A telescope's eyecup is closed by a cover that the user's eye comes up to, with a swinging shutter hidden beneath it. The cover drops into a seat 26.2 mm across and 0.8 mm deep, over a chamber 21.6 mm across, must finish level with the eyecup's rim, and is held by a lip turned in to 25.2 mm. From the seat's centre, the shutter's pivot lies 7 mm out and is a rivet with a 1.2 mm shank; the shutter's finger tab stands up through the cover and sweeps about 4 mm to either side of the centre, with room wanted for a fingernail beyond it. The shutter presses with only 1.4 N, glare must be low, and 1,500 are needed a year.

The seat's depth settles the thickness: 0.8 mm sheet lies level with the rim. The disc is 26 mm across, which gives 0.1 mm all round in the seat and puts 0.4 mm of its edge under the lip.

A central hole of 10 mm leaves about 0.8 mm for the tip of a nail beyond the tab at each end of its sweep. The hole is countersunk to 11 mm, so no sharp edge faces the eye.

The pivot hole is 1.3 mm, so the shank drops in freely and can swell to fill it when set. Between it and the countersink, 0.85 mm of sheet remains, plenty for 1.4 N.

A flat disc needs no die. It is laser-cut from C260 brass, drilled and countersunk, then blackened against glare.

The model, in CadQuery:

```python
"""Eyecup face."""

import cadquery as cq

FACE_HOLE = 10
FACE_BEVEL_D = 11
FACE_D = 26
FACE_T = 0.8
PIVOT_R = 7
RIVET_HOLE = 1.3


face = (
    cq.Workplane("XY")
    .circle(FACE_D / 2)
    .extrude(FACE_T)
    .faces(">Z")
    .workplane(origin=(0, 0, FACE_T))
    .cskHole(FACE_HOLE, FACE_BEVEL_D, 90)
    .pushPoints([(0, PIVOT_R)])
    .hole(RIVET_HOLE)
)

result = face
```
